The shaft of a servo motor turns at 6,000 rpm and carries everything that rotates. Its output end, 14 k6 x 30 with an M5 centre thread, stands ahead of a shoulder that serves as datum. Behind the datum come a seal for a 16 mm shaft from 1 to 8 mm, a 17 mm bore bearing from 12 to 24 mm with a 1 mm retaining ring before it, two rotor hubs of 20 mm bore from 36.5 to 92.5 mm, and a 12 mm bore bearing from 102 to 112 mm. At 118 mm an encoder seats in a 1:3 taper, 8 mm at its mouth, drawn in by an M3 screw. The belt pulls 400 N at the middle of the output end, with 100 N inward and 11.7 Nm at peak. 10,000 shafts a year.

All the features are round, so the shaft is turned from quenched and tempered 42CrMo4 and its seats are ground between centres. Reliefs 0.25 mm deep at the shoulders give the wheel room to run out.

Bending is highest at the 16.5 mm relief under the rear edge of the front bearing. There 12.6 Nm gives 29 MPa, and peak torque gives 24 MPa of shear at the 13.5 mm relief by the output shoulder, so size is set by the bearings and not by strength.

The diameters step so that each part slides on from its own end. The seal's 16 mm track is induction-hardened against the lip and lies below the 17 mm journal, so the bearing passes without marking it. A 22 mm collar stops the front bearing on one side and the hubs on the other. The hub seat is 20.03 mm, a press fit that carries the torque without a key.

CAD program (CadQuery, mm):

```python
"""Shaft."""

import math
import cadquery as cq

LEAD = 0.5  # depth of the hub seat's lead-in, and half the length of the seal track's
FRONT_BEARING, REAR_BEARING = (17, 40, 12), (12, 32, 10)  # bore, outside, width
FRONT_BEARING_Z, REAR_BEARING_Z = -24, -112  # their rear faces
BORE_RING_Z = FRONT_BEARING_Z + FRONT_BEARING[2]
SHAFT_GROOVE_D = 16.2
SHAFT_GROOVE_W = 1.1
STACK_L = 56
STACK_Z = -36.5
STACK_END = STACK_Z - STACK_L
CORE_BORE = 20
CORE_PRESS = 0.03
END_D, END_L, END_CHAMFER = 14, 30, 0.6
CENTRE_THREAD, CENTRE_DRILL, CENTRE_SINK_D = 12.5, 17, 8
COLLAR_D, NECK_D, STUB_D, STUB_Z = 22, 16, 11.5, -118
TRACK_D, TRACK_Z, TRACK_RISE = 16, -8.4, 1.3  # the seal's track, induction-hardened; the bearing and its ring pass over it clear
JOURNAL_PRESS, RELIEF_W, RELIEF_DEPTH = 0.004, 2, 0.25  # k5 journals, DIN 509 reliefs
TAPER_D = 8
TAPER = 1 / 3
TAPER_ROOM, TAPER_THREAD, TAPER_DRILL = 8, 16, 18  # depths from the stub's end


def slope(length, angle):
    return abs(length) * math.tan(math.radians(angle))


def turned(points):
    """A round piece about Z from its half section (radius, z)."""
    return cq.Workplane("XZ").polyline(points).close().revolve(360, (0, 0, 0), (0, 1, 0))


def tapped_hole(size, core, thread, depth):
    """A blind hole along -z with a carbide drill's point and its thread."""
    return turned([(0, 0), (size / 2, 0), (size / 2, -thread), (core / 2, -thread), (core / 2, -depth), (0, -depth - slope(core / 2, 20))])


def shaft_outline():
    """Radius and z from the output end to the stub."""
    end, track, seat = END_D / 2, TRACK_D / 2, (CORE_BORE + CORE_PRESS) / 2
    front, rear = [(bearing[0] + JOURNAL_PRESS) / 2 for bearing in (FRONT_BEARING, REAR_BEARING)]
    collar, neck, stub, rear_shoulder = COLLAR_D / 2, NECK_D / 2, STUB_D / 2, REAR_BEARING_Z + REAR_BEARING[2]
    return [(end - END_CHAMFER, END_L), (end, END_L - END_CHAMFER), (end, 0), (track - 0.4, 0), (track, -2 * LEAD), (track, TRACK_Z),
            (front, TRACK_Z - TRACK_RISE), (front, FRONT_BEARING_Z), (collar - 0.3, FRONT_BEARING_Z), (collar, FRONT_BEARING_Z - 0.3), (collar, STACK_Z), (seat, STACK_Z),
            (seat, STACK_END - 1), (seat - LEAD, STACK_END - 2), (neck, STACK_END - 2), (neck, rear_shoulder + 0.3), (neck - 0.3, rear_shoulder), (rear, rear_shoulder),
            (rear, REAR_BEARING_Z - 0.5), (stub, REAR_BEARING_Z - 1.5), (stub, STUB_Z + 0.3), (stub - 0.3, STUB_Z)]


SHAFT_GROOVES = [(END_D - 2 * RELIEF_DEPTH, 0, RELIEF_W), (FRONT_BEARING[0] - 2 * RELIEF_DEPTH, FRONT_BEARING_Z, RELIEF_W),
                 (SHAFT_GROOVE_D, BORE_RING_Z, SHAFT_GROOVE_W),
                 (CORE_BORE - 2 * RELIEF_DEPTH, STACK_Z - 0.6, 0.6), (REAR_BEARING[0] - 2 * RELIEF_DEPTH, REAR_BEARING_Z + REAR_BEARING[2] - RELIEF_W, RELIEF_W)]


def taper_r(depth):
    return (TAPER_D - TAPER * depth) / 2


shaft = turned([(0, END_L), *shaft_outline(), (0, STUB_Z)])
for d, z, width in SHAFT_GROOVES:
    shaft = shaft.cut(cq.Workplane("XY", origin=(0, 0, z)).circle(d / 2 + 1).circle(d / 2).extrude(width))

centre_sink = cq.Solid.makeCone(CENTRE_SINK_D / 2, 0, CENTRE_SINK_D / 2 / math.tan(math.radians(30)),
                                pnt=cq.Vector(0, 0, END_L), dir=cq.Vector(0, 0, -1))
shaft = shaft.cut(tapped_hole(5, 4.2, CENTRE_THREAD, CENTRE_DRILL).translate((0, 0, END_L)))
shaft = shaft.cut(cq.Workplane(obj=centre_sink))

taper = cq.Solid.makeCone(taper_r(0), taper_r(TAPER_ROOM), TAPER_ROOM, pnt=cq.Vector(0, 0, STUB_Z), dir=cq.Vector(0, 0, 1))
stub_hole = tapped_hole(3, 2.5, TAPER_THREAD, TAPER_DRILL).rotate((0, 0, 0), (1, 0, 0), 180).translate((0, 0, STUB_Z))
shaft = shaft.cut(stub_hole).cut(cq.Workplane(obj=taper))

result = shaft
```
